Six ultrasonic fog units stand on the floor of a polypropylene basin, under disinfectant. Nothing yet stops them from wandering when the robot brakes or crosses a sill. That is your part's job.

Each unit is a cylinder 45 mm in diameter and 40 mm high, 150 g, with its disc on top. They stand at radius 52 mm from the basin's axis, every 60 degrees, the first 40 degrees from the rear. They must keep standing on the basin's floor, which sets their depth. Service staff lift them out by hand through a 120 mm opening above the middle, without tools.

The floor is flat out to radius 103. A 16 mm overflow pipe stands on it at radius 94, and there is a 10 mm drain hole at radius 92; keep both free. The liquid contains chlorine or peroxide. We build 300 basins a year.

A plate with six round holes is enough, because the floor carries the units and the plate only has to stop them sideways. I make it of PP, which resists the disinfectant and can be welded to the PP basin, so there are no screws in the liquid.

The holes are 45.4 mm: a unit lifts out by hand but can move only 0.2 mm to each side. At radius 52 they leave webs of 52 - 45.4 = 6.6 mm between neighbours.

The outer radius is 82 mm. That leaves 7.3 mm of material outside each hole, 4 mm to the overflow pipe and 5 mm to the drain hole.

The plate is 8 mm thick. It holds each unit by the lowest fifth of its height, and the rest stays free to grip. Laser cutting from sheet gives outline and holes in one pass, with no tool.

The part in FreeCAD (millimetres):

```python
"""Fog unit holder."""

import math
import FreeCAD as App
import Part
from FreeCAD import Vector

FOG_D = 45
FOG_R = 52
FOG_TURN = 40
HOLDER_R, HOLDER_T = 82, 8


def polar(radius, bearing):
    return radius * math.sin(math.radians(bearing)), -radius * math.cos(math.radians(bearing))


FOG_BEARINGS = [FOG_TURN + 60 * k for k in range(6)]


def round_plate(radius, thickness, holes):
    """Round plate with through holes, given as {diameter: places}."""
    plate = Part.makeCylinder(radius, thickness)
    cutters = [
        Part.makeCylinder(d / 2, thickness + 2, Vector(x, y, -1))
        for d, places in holes.items()
        for x, y in places
    ]
    return plate.cut(cutters)


result = round_plate(HOLDER_R, HOLDER_T, {FOG_D + 0.4: [polar(FOG_R, bearing) for bearing in FOG_BEARINGS]})
Part.show(result)
```
